On a spraying drone's rear left arm, one part must clamp the motor mount to the arm and also hold the spray bar's tube. The datum lies on the arm's axis, 93 mm inboard of the motor. The arm is a 35 mm tube rising outward at 3.5 degrees. The mount sits on top of it, with a flat face 6 mm above the axis and four M4 threaded holes, ±14 mm along the arm and ±26.5 mm across. The spray tube, 22 mm outside, hangs plumb 25 mm outboard and 60 mm behind the datum, so that its bar folds clear of the legs. Its top end is 11 mm below the datum, and a 3.2 mm cross hole, level and in line with the arm, lies 15 mm under that end. The bar weighs about 0.25 kg. At full thrust the arm presses down on the clamp with up to 265 N. Crop chemicals reach everything. 20,000 a year.

Two jobs in one moulding save a joint, and glass-filled nylon is stiff enough: at 2 g the bar twists the clamp with only 5 N × 60 mm = 0.3 N·m, and the 265 N spreads over four screws at 66 N each.

The clamp is a half round seat for the arm with a 3.2 mm wall. Its flanges are 3.9 mm thick and stop 0.6 mm short of the mount's face, so the screws squeeze the tube before the faces meet.

A plate runs from the flange to the spray tube's socket. Two webs under it, about 3 mm thick, deepen toward the socket and keep the bar from nodding. The socket grips 25 mm of tube. It is 22.55 mm wide at the mouth and closes to about 22.1 mm, where a ledge stops the tube's end.

The mould opens along the plumb socket. The M4 screws lean 3.5 degrees from that, so their holes are drilled afterwards, as is the cross hole.

CAD program (build123d, mm):

```python
"""Left drop bracket. z is plumb and x runs level outboard; the brief's datum lies at (-93, 0, 0), and the rear is toward -y."""

import math
from build123d import *

DRAFT = 1.0
PIN_DRAFT = 0.55
SIDE_ARM, END_ARM, SWEEP = 665, 316, 16
ARMS = {
    "nose": ((0, -373, 535), -90, -5, 90, END_ARM, 1),
    "front left": ((-195, -250, 583), 180 + SWEEP, -1, -5, SIDE_ARM, -1),
    "rear left": ((-195, 250, 530), 180 - SWEEP, 3.5, 172, SIDE_ARM, 1),
    "tail": ((0, 373, 607), 90, 5, 90, END_ARM, -1),
    "rear right": ((195, 250, 530), SWEEP, 3.5, 8, SIDE_ARM, 1),
    "front right": ((195, -250, 583), -SWEEP, -1, 185, SIDE_ARM, -1),
}
TUBE_D = 35
SADDLE_FOOT = 6
DROP_X, DROP_D, DROP_WALL, DROP_TOP, DROP_SOCKET = -93, 22, 1, -21, -46
CLAMP_SCREWS = [(DROP_X + x, y) for x in (-14, 14) for y in (-26.5, 26.5)]
CLAMP_FLANGE, CLAMP_FACE, DROP_LEAN = SADDLE_FOOT - 4.5, SADDLE_FOOT - 0.6, ARMS["rear right"][2]  # the rear drop tubes hang plumb under rising arms
DROP_OFFSET, DROP_SIDE = (25, 60, 10), {"rear left": -1, "rear right": 1}  # and behind their arms, so that their bars fold outside the legs


def slope(degrees):
    return math.tan(math.radians(degrees))


def level(z):
    return Plane.XY.offset(z)


def shape(points, plane=Plane.XY):
    """A face through (u, v) or (u, v, corner radius)."""
    face = Face(Wire.make_polygon([(p[0], p[1], 0) for p in points]))
    for u, v, radius in (p for p in points if len(p) > 2 and p[2]):
        face = face.fillet_2d(abs(radius), [face.vertices().sort_by_distance((u, v, 0))[0]])
    return plane * face


def inset(points, by):
    """An anticlockwise outline moved inward. A hollow corner has a negative radius."""
    moved = []
    for a, b, c in zip(points[-1:] + points[:-1], points, points[1:] + points[:1]):
        n, m = (Vector(p[1] - q[1], q[0] - p[0]).normalized() for p, q in ((a, b), (b, c)))
        shift = (n + m) * (by / (1 + n.dot(m)))
        radius = b[2] if len(b) > 2 else 0
        moved.append((b[0] + shift.X, b[1] + shift.Y, max(radius - by, 0.4) if radius > 0 else radius and min(radius - by, -0.4)))
    return moved


def oblong(w, h, radius=0, at=(0, 0)):
    return [(at[0] + i * w / 2, at[1] + j * h / 2, radius) for i, j in ((1, -1), (1, 1), (-1, 1), (-1, -1))]


def drafted(points, start, end, draft=DRAFT, plane=level):
    """A prism that has this outline at start and narrows toward end."""
    ends = shape(points, plane(start)), shape(inset(points, abs(end - start) * slope(draft)), plane(end))
    return Solid.make_loft([face.outer_wire() for face in ends], ruled=True)


def post(d, start, end, draft=0.0, on=Plane.XY):
    """A round post along the plane's normal, d across at start, narrowing toward end."""
    base = Plane(on.origin + on.z_dir * start, x_dir=on.x_dir, z_dir=on.z_dir * (1 if end > start else -1))
    height = abs(end - start)
    return Solid.make_cone(d / 2, d / 2 - height * slope(draft), height, base) if draft else Solid.make_cylinder(d / 2, height, base)


def rod(d, a, b):
    a, b = Vector(a), Vector(b)
    return Solid.make_cylinder(d / 2, (b - a).length, Plane(a, z_dir=b - a))


CUT = Mode.SUBTRACT


def plumb(lean):
    """A drop tube's plumb frame, seen from the arm's; the two cross at the datum."""
    return Pos(DROP_X, 0) * Rot(0, lean, 0) * Pos(-DROP_X, 0)


def clamp_seat(lean):
    """The motor mount's level, seen from a drop tube that hangs along -z."""
    return Plane(plumb(lean).inverse())


def clamp_channel(radius):
    with BuildPart() as channel:
        with BuildSketch(Plane.YZ.offset(DROP_X)):
            Circle(radius)
            Polygon((radius, 0), (radius + 1.4, 25), (-radius - 1.4, 25), (-radius, 0), align=None)
        extrude(amount=80, both=True)
    return channel.part


def drop_socket_bore(drilled):
    cross = [rod(3.2, (-20, 0, DROP_SOCKET + 10), (20, 0, DROP_SOCKET + 10))] if drilled else []
    return [post(DROP_D + 0.55, DROP_SOCKET, DROP_TOP, PIN_DRAFT), *cross]


def arm_clamp(drop, lean=0, drilled=True):
    seat = clamp_seat(lean)
    with BuildPart() as clamp:
        add(drafted(oblong(42, 63, 5, (DROP_X, 0)), 20, -6))
        split(bisect_by=seat.offset(CLAMP_FLANGE), keep=Keep.TOP)
        add(seat * clamp_channel(TUBE_D / 2 + 3.2) & drafted(oblong(42, 60, 0, (DROP_X, 0)), 20, -25))
        split(bisect_by=seat.offset(CLAMP_FACE), keep=Keep.BOTTOM)
        if drop:
            with Locations((DROP_X, 0)):
                add(post(DROP_D + 7, -13, DROP_SOCKET, DRAFT))
                add([*drop_socket_bore(drilled), post(17, DROP_TOP, -12, 2)], mode=CUT)
        add(seat * clamp_channel(TUBE_D / 2), mode=CUT)
        if drilled or not lean:
            with Locations(seat), Locations(*CLAMP_SCREWS):
                add(post(4.5, CLAMP_FLANGE - 1, CLAMP_FACE), mode=CUT)
    return clamp.part


def drop_offset(side):
    x, y, z = DROP_OFFSET
    return Pos(x, side * y, z)


side = DROP_SIDE["rear left"]
drilled = True

seat, socket, (x, y, _) = clamp_seat(DROP_LEAN), Pos(DROP_X, 0) * drop_offset(side), DROP_OFFSET
plate = [(-14, 22), (19, 14), (x + 13, y - 6), (x, y), (x - 13, y + 6)]
webs = [[(root, 8), (root + 3.6, 8), (tip + 3.6, y - 5), (tip, y - 5)] for root, tip in ((-8, x - 13), (11.5, x + 8))]
plate, *webs = [drafted([(DROP_X + u, side * v) for u, v in plan][::side], 9, -32, 0.6) for plan in (plate, *webs)]
with BuildPart() as bracket:
    add([web.split(Plane(Pos(0, 0, -11) * Rot(-20 * side, 0, 0)), Keep.TOP) for web in webs])
    add(socket * post(DROP_D + 7.4, 0, DROP_SOCKET, DRAFT))
    fillet([edge for edge in bracket.edges(Select.NEW) if edge.length > 25 and edge.center().Z < 0], 1)
    add(plate.split(seat.offset(CLAMP_FLANGE), Keep.TOP))
    fillet([edge for edge in bracket.edges(Select.NEW) if edge.length > 25 and seat.offset(CLAMP_FLANGE).contains(edge.center(), 0.01)], 0.8)
    with Locations(socket):
        add([*drop_socket_bore(drilled), post(DROP_D - 2 * DROP_WALL, DROP_TOP, -6, DRAFT)], mode=CUT)
    split(bisect_by=seat.offset(CLAMP_FACE), keep=Keep.BOTTOM)
    add(seat * clamp_channel(TUBE_D / 2 + 1), mode=CUT)
    add(arm_clamp(False, DROP_LEAN, drilled=False))
    if drilled:
        with Locations(seat), Locations(*CLAMP_SCREWS):
            add(post(4.5, CLAMP_FLANGE - 1, CLAMP_FACE), mode=CUT)

result = bracket.part
```
